An oil pump hangs on the left side of a frame that rides on a robot track's carriage. This part carries it and closes that side of the frame.

- Datum: frame's front (x, toward the rear) and the top of its base plate (height).
- Base plate: gives a footing from x = 0 to 236.
- Three top bars end against this part, at heights 227 to 277: x = 50 to 100, 150 to 230 and 405 to 455. Only the middle one has posts below it.
- Pump: M8 threads at x = 30 and 127, heights 215 and 257. With oil it weighs 7.5 kg, its centre about 100 mm out.
- Sensor leads cross behind x = 230, up to 60 mm high.
- Crash stops: about 2 g.
- 60 a year.

The pump's moment is only 7.5 x 9.81 x 0.1 = 7.4 Nm, so the shape follows the frame more than the load. One flat plate can stand on the base, take the pump and hold the ends of all three bars: 6 mm S235, laser cut and welded in.

The foot is 230 mm long. Behind it the lower edge starts 132 mm up and rises to 227 mm at the rear. This leaves the sensor leads a free way and makes a tapering bracket for the rear bar. The top edge, at 277 mm, is level with the bars.

The pump's four 9 mm holes fall in front of the first bar and between the first two, so a key reaches the screw heads from inside the frame.

The model, in OpenSCAD:

```openscad
// Pump plate.

$fn = 96;
eps = 0.01;

function grid(xs, ys) = [for (x = xs, y = ys) [x, y]];

beam_h = 220;
beam_z = 60;
beam_top = beam_z + beam_h;
block_h = 70;
seat_t = 20;
seat_z = beam_top + seat_t;
car_t = 30;
block_z = seat_z + block_h;
block_sink = 4;
car_z = block_z - block_sink;
car_top = car_z + car_t;
base_t = 12;
frame_z = car_top + base_t;
frame_tube = 50;
tier_y = 3430;
tier_len = 180;
post_y = tier_y + tier_len + frame_tube / 2;
top_z = 635;
top_y = 3480;
top_len = 405;
cheek_t = 6;
cheek_knee = 540;
shield_y = post_y + frame_tube / 2;
pump_y = 3535;
pump_z = 612;
pump_bolts = grid([-75, 22], [11, 53]);

foot = shield_y - tier_y;
reach = top_y + top_len - tier_y;
high = top_z + frame_tube - frame_z;

module plate() {
    difference() {
        linear_extrude(cheek_t)
            polygon([
                [0, 0],
                [foot, 0],
                [foot, cheek_knee - frame_z],
                [reach, top_z - frame_z],
                [reach, high],
                [0, high]
            ]);
        translate([pump_y - tier_y, pump_z - frame_z, -eps])
            for (p = pump_bolts)
                translate(p)
                    cylinder(r = 4.5, h = cheek_t + 2 * eps);
    }
}

plate();
```
